Beside a robot's crosswise arm runs a tray for two cable chains, held by two of these brackets. Measured from the arm's top face, each has two M6 threads in the arm's side face, 34 and 64 mm down. The tray's flat underside lies 11 mm above the top face; the tray is 110 mm wide, starts 43 mm out from the side face, and has two 4.5 mm holes 93 mm apart, centred across it. All four fixing points lie in one plane square to the arm. With chains and cables each bracket carries about 30 N, and the arm accelerates at 14 m/s² in the direction of the bracket's reach. Yearly need: 400.

The load is small: 30 N at 98 mm and the acceleration's 43 N, 80 mm above the screws, make 6.4 N m and pull the upper M6 screw with about 200 N. What matters is a stiff reach of 153 mm and two mounting faces at right angles.

I cut one upright web from 3 mm DC01 and fold two 30 mm flanges from it, one against the arm and one under the tray. The web works on edge and is 56 mm high where it joins the arm's flange, so the bending stress at its root stays near 4 MPa. It tapers toward the tray's far side, where there is less moment to carry.

Both flanges turn to the same side, and all holes lie 19 mm from the web's outer face, which leaves room for screw heads and nuts beside the bends. The flanges stop short of the corner where they would meet, so each bend is free. The bracket is powder coated, and both places take the same piece.

CAD program (build123d, mm):

```python
"""Crosswise tray bracket.

x runs out from the arm's side face, y from the web's outer face, and z up from the tray's underside, 11 mm above the arm's top face.
"""

from collections import namedtuple
from build123d import *

UP = (0, 0, 1)
RIGHT = (1, 0, 0)
BACK = (0, 1, 0)
CUT = Mode.SUBTRACT
THIN = 2
THICK = 3
CLEARANCE = {3: 3.4, 4: 4.5, 5: 5.5, 6: 6.6, 8: 9, 10: 11, 12: 13.5}
CROSS_X = 345
CROSS_W = 100
BRACKET_FLANGE = 30
BRACKET_HOLE = 19
CROSS_TRAY = (110, 900)
CROSS_TRAY_X = 493
CROSS_TRAY_Z = 657
CROSS_BRACKETS_Y = (180, 760)


def span(middle, size):
    return middle - size / 2, middle + size / 2


def middle(ends):
    return (ends[0] + ends[-1]) / 2


def extent(ends):
    return ends[-1] - ends[0]


def frame(origin, z=UP, x=None):
    """A place whose z axis points the given way."""
    return Plane(origin, x_dir=x or (BACK if abs(z[0]) == 1 else RIGHT), z_dir=z).location


def spots(xs, ys, zs):
    """Every combination of the given coordinates."""
    xs, ys, zs = (v if isinstance(v, (tuple, list)) else (v,) for v in (xs, ys, zs))
    return [(x, y, z) for x in xs for y in ys for z in zs]


CROSS_SEAT_X, CROSS_RIGHT_X = span(CROSS_X, CROSS_W)
CROSS_BRACKETS_AT = [Pos(CROSS_RIGHT_X, y, CROSS_TRAY_Z) for y in CROSS_BRACKETS_Y]
Screws = namedtuple("Screws", "head d length grip places clinch")


def screws(head, d, length, grip, out, points, on=(Pos(),), clinch=0):
    """Screws that enter their threads at the points of each place in on; the heads stand grip further out. clinch: they enter sheet so thick, with a nut in its far face."""
    return Screws(head, d, length, grip, [at * frame(p, out) for at in on for p in points], clinch)


CROSS_BRACKET_SCREWS = screws("Cap", 6, 12, THICK, RIGHT, spots(0, BRACKET_HOLE, (-45, -75)), CROSS_BRACKETS_AT)
CROSS_TRAY_SCREWS = screws("Button", 4, 12, THIN + THICK, UP, spots(span(CROSS_TRAY_X - CROSS_RIGHT_X, 93), BRACKET_HOLE, -THICK), CROSS_BRACKETS_AT)


def rod(d, zs, on=(Pos(),), mode=Mode.ADD):
    """A cylinder along z of each place."""
    with Locations(*(at * Pos(0, 0, middle(zs)) for at in on)):
        Cylinder(d / 2, abs(extent(zs)), mode=mode)


def prism(plane, corners, depth, radius=0, mode=Mode.ADD):
    """An outline with rounded corners, extruded between two offsets of its plane."""
    with BuildSketch(plane.offset(depth[0])) as outline:
        Polygon(*corners, align=None)
        if radius:
            fillet(outline.vertices(), radius)
    extrude(outline.sketch, extent(depth), dir=plane.z_dir, mode=mode)


def folded(plane, corners, t, depth, radii=None):
    """Sheet bent at right angles, left of the line through the corners; inner radii are one thickness unless given."""
    lefts = [(Vector(b) - Vector(a)).normalized().rotate(Axis.Z, 90) * t for a, b in zip(corners, corners[1:])]
    near = [Vector(c) for c in corners]
    far = [c + a + b for c, a, b in zip(near, [Vector(), *lefts], [*lefts, Vector()])]
    with BuildSketch(plane.offset(depth[0])) as section:
        Polygon(*near, *far[::-1], align=None)
        for k in range(1, len(corners) - 1):
            inner, outer = (far[k], near[k]) if lefts[k - 1].cross(lefts[k]).Z > 0 else (near[k], far[k])
            radius = radii[k - 1] if radii else t
            fillet(section.vertices().sort_by_distance(inner)[0], radius)
            fillet(section.vertices().sort_by_distance(outer)[0], radius + t)
    extrude(section.sketch, extent(depth), dir=plane.z_dir)


def bore(at, places, d, zs):
    """Holes at places of the product, in the piece that stands at at."""
    rod(d, zs, [at.inverse() * place for place in places], CUT)


def clearance(at, *patterns):
    for s in patterns:
        bore(at, s.places, CLEARANCE[s.d], (0, s.grip))


shelf, edge, heel = span(CROSS_TRAY_X - CROSS_RIGHT_X, CROSS_TRAY[0]), 2 * THICK + 2, (-88, -32)
with BuildPart() as bracket:
    prism(Plane.XZ, [(edge, -edge), (edge, heel[0]), (20, heel[0]), (shelf[1], -32), (shelf[1], -edge)], (-THICK, 0))
    folded(Plane.YZ, [(BRACKET_FLANGE, 0), (0, 0), (0, -15)], THICK, shelf)
    folded(Plane.XY, [(0, BRACKET_FLANGE), (0, 0), (15, 0)], THICK, heel)
    clearance(CROSS_BRACKETS_AT[0], CROSS_BRACKET_SCREWS, CROSS_TRAY_SCREWS)

result = bracket.part
```
